The wheel that tensions a rubber track turns on two 20 x 47 x 14 ball bearings, which lie 8 to 22 mm and 50 to 64 mm from the wheel's inner face. A part is needed that keeps their inner rings apart when a nut clamps them along the 20 mm axle; the rings are about 28 mm across, and the plastic wheel turns round them with a 40 mm bore. The nut can pull no harder than the axle's thinnest neck, which is 13 mm across and yields at 355 MPa. Some damp gets in. Yearly need: 400.

The rings are 28 mm apart, so that is the length, and it is the one size that matters: too short, and the nut would load the balls sideways.

Precision tube of 25 mm outside and 21 mm inside slips over the axle with 0.5 mm all round. It bears on the inner rings alone and stays 7.5 mm clear of the turning wheel. Its section is π/4 × (25² - 21²) = 145 mm², against 133 mm² in the axle's neck. In S355, the neck therefore yields before the spacer does.

Since the tube already has both diameters, the lathe only parts it off and faces both ends square. Zinc plating keeps the damp off.

The model, in build123d:

```python
"""Idler spacer. z = 0 is its inner end, 22 mm from the wheel's inner face."""

from math import atan2, cos, degrees, dist, radians, sin
from build123d import *

def polar(r, angle, about=(0, 0)):
    return about[0] + r * cos(radians(angle)), about[1] + r * sin(radians(angle))


def bearing_to(a, b):
    return degrees(atan2(b[1] - a[1], b[0] - a[0]))


WHEEL_W = 145
RIM_W = 50
IDLER_W = WHEEL_W - RIM_W
WHEEL_BEARING = (20, 47, 14)
INNER_SEAT = 8
OUTER_SEAT = 45


def half_outline(outside, inside, ease):
    """Rows (d, from, to) or (d, from, to, d at the end) as (r, z) corners, the square outer ones chamfered by ease."""
    side = lambda rows: [p for d, a, b, *end in rows for p in ((d / 2, a), ((end or [d])[0] / 2, b))]
    inside = inside or [(0, outside[0][1], outside[-1][2])]
    ring = side(outside) + side(inside)[::-1]
    ring = [p for p, q in zip(ring, ring[1:] + ring[:1]) if dist(p, q) > 1e-6]
    ring = [p for a, p, b in zip(ring[-1:] + ring, ring, ring[1:] + ring[:1]) if abs(sin(radians(bearing_to(a, p) - bearing_to(p, b)))) > 1e-9]
    eased = []
    for a, p, b in zip(ring[-1:] + ring, ring, ring[1:] + ring[:1]):
        turn = (bearing_to(p, b) - bearing_to(a, p)) % 360
        if ease and p[0] > 0 and 75 < turn < 105 and min(dist(a, p), dist(p, b)) >= 2.5 * ease:
            eased += [polar(ease, bearing_to(p, a), p), polar(ease, bearing_to(p, b), p)]
        else:
            eased.append(p)
    return eased


def turned(outside, inside=(), ease=0.5):
    with BuildPart() as part:
        with BuildSketch(Plane.XZ):
            Polygon(*half_outline(outside, inside, ease), align=None)
        revolve(axis=Axis.Z)
    return part.part


bore = 21
d = 25
length = IDLER_W - INNER_SEAT - OUTER_SEAT - WHEEL_BEARING[2]
ease = 0

result = turned([(d, 0, length)], [(bore, 0, length)], ease)
```
